Under a floor robot a bristle roller turns at 1,200 rpm and throws dirt back into a mouth only 68 mm wide, behind the roller's middle. This part is the body that carries the bristles.

1. Length 152.5 mm between the flanges of two end caps. Each cap has a spigot 14.54 mm thick and 7 mm long, which goes inside.
2. The bristles are folded nylon bundles. A brush machine sets each in a round 2.4 mm hole and staples it 2.6 mm deep. Their tips reach 21.5 mm from the axis.
3. The chamber round the roller has a radius of 22 mm.
4. A guard bar 3 mm wide crosses under the middle of the roller, its top 10.9 mm below the axis.
5. Torque 0.045 N m, 0.2 N m when jammed by hair or a carpet fringe.
6. Yearly need: 100,000.

The dirt has to move to the middle, so the bristles stand in four rows that form a V, with their ends leading. Each half row twists through 75 of the 90 degrees between rows, so some bristle is nearly always on the floor and the load stays even.

The body is an ABS tube 20 mm thick, which clears the guard bar by 0.9 mm. Between the rows run ridges out to 13 mm radius. They would strike the bar, so they stop 3 mm short of the middle on each side.

The bore is 14.6 mm at the ends for the spigots, and narrows by half a degree toward the middle so that two core pins draw out. That gives 2.7 mm of wall at the ends and more inside, enough for the 2.6 mm staples.

Two mould halves and two slides each form a quarter of the outside; the ridges' flanks lean so that all four draw clear. The 128 holes point every way round, so they are drilled afterwards, two opposite ones at a stroke.

CAD program (FreeCAD, mm):

```python
"""Roller core. Its axis lies along z, which points to the robot's left; the tube runs from z = -157.5 to -5."""

import math
import FreeCAD as App
import Part
from FreeCAD import Vector

ROLLER_Y = (-64.5, 88)
ROLLER_TUBE = (20, 14.6)
RIDGE_R, RIDGE_CREST, RIDGE_FLANK = 13, 0.8, 50  # the ridges between the rows; their flanks lean so that both mould halves and both slides draw clear
ROLLER_ROWS = 4
ROW_TUFTS = 16
ROLLER_TWIST = 75
ROW_GAP = 3
ROOT_D = 2.4
BELT_CASE_Y = -69.5
SIDES = (-1, 1)
END_TRIM = 1  # the tube and its ridges are made this much too long at each end, then trimmed flush

Z_AXIS = Vector(0, 0, 1)


def tan(degrees):
    return math.tan(math.radians(degrees))


def ring_of(shape, count, start=0.0):
    return [shape.rotated(Vector(0, 0, 0), Z_AXIS, start + 360 * k / count) for k in range(count)]


TUBE_Z = (BELT_CASE_Y - ROLLER_Y[1], BELT_CASE_Y - ROLLER_Y[0])
TUBE_MIDDLE, RIDGE_L = sum(TUBE_Z) / 2, (TUBE_Z[1] - TUBE_Z[0]) / 2 - ROW_GAP


def helix_place(side, part):
    """That part of the way along a ridge, from the middle of the roller to its left (1) or right (-1) end; x runs outward."""
    return App.Placement(
        Vector(0, 0, TUBE_MIDDLE + side * (ROW_GAP + part * RIDGE_L)),
        App.Rotation(Z_AXIS, ROLLER_TWIST * (part - 0.5)),
    )


def tuft_places(side):
    """The tufts of one half of the roller, in rows midway between the ridges."""
    return [
        App.Placement(Vector(0, 0, 0), App.Rotation(Z_AXIS, 360 * (row + 0.5) / ROLLER_ROWS))
        * helix_place(side, (k + 0.6) / (ROW_TUFTS + 0.5))
        for row in range(ROLLER_ROWS)
        for k in range(ROW_TUFTS)
    ]


ROOTS = [place for side in SIDES for place in tuft_places(side)]


def roller_bore(end):
    """Half of the hollow, which narrows to the middle."""
    height = abs(end - TUBE_MIDDLE)
    radius = ROLLER_TUBE[1] / 2
    return Part.makeCone(radius, radius - height * tan(0.5), height, Vector(0, 0, end), Vector(0, 0, TUBE_MIDDLE - end))


def roller_moulding():
    """The hollow core with its ridges, which run in a V."""
    foot = ROLLER_TUBE[0] / 2 - 1.6
    half = RIDGE_CREST / 2 + (RIDGE_R - foot) / tan(RIDGE_FLANK)
    section = Part.makePolygon([
        Vector(foot, -half, 0),
        Vector(RIDGE_R, -RIDGE_CREST / 2, 0),
        Vector(RIDGE_R, RIDGE_CREST / 2, 0),
        Vector(foot, half, 0),
        Vector(foot, -half, 0),
    ])
    length = TUBE_Z[1] - TUBE_Z[0]
    tube = Part.makeCylinder(ROLLER_TUBE[0] / 2, length + 2 * END_TRIM, Vector(0, 0, TUBE_Z[0] - END_TRIM))
    ridges = []
    for side in SIDES:
        sections = [section.transformed(helix_place(side, k / 6).toMatrix()) for k in range(7)]
        ridges += ring_of(Part.makeLoft(sections, True, False, False, 8), ROLLER_ROWS)
        ridges += ring_of(Part.Face(sections[-1]).extrude(Vector(0, 0, side * END_TRIM)), ROLLER_ROWS)
    core = tube.multiFuse(ridges)
    core = core.common(Part.makeCylinder(RIDGE_R + 5, length, Vector(0, 0, TUBE_Z[0])))
    return core.cut([roller_bore(end) for end in TUBE_Z])


root = Part.makeCylinder(ROOT_D / 2, RIDGE_R - 2, Vector(2, 0, 0), Vector(1, 0, 0))
core = roller_moulding().cut([root.transformed(place.toMatrix()) for place in ROOTS])

result = core
Part.show(result)
```
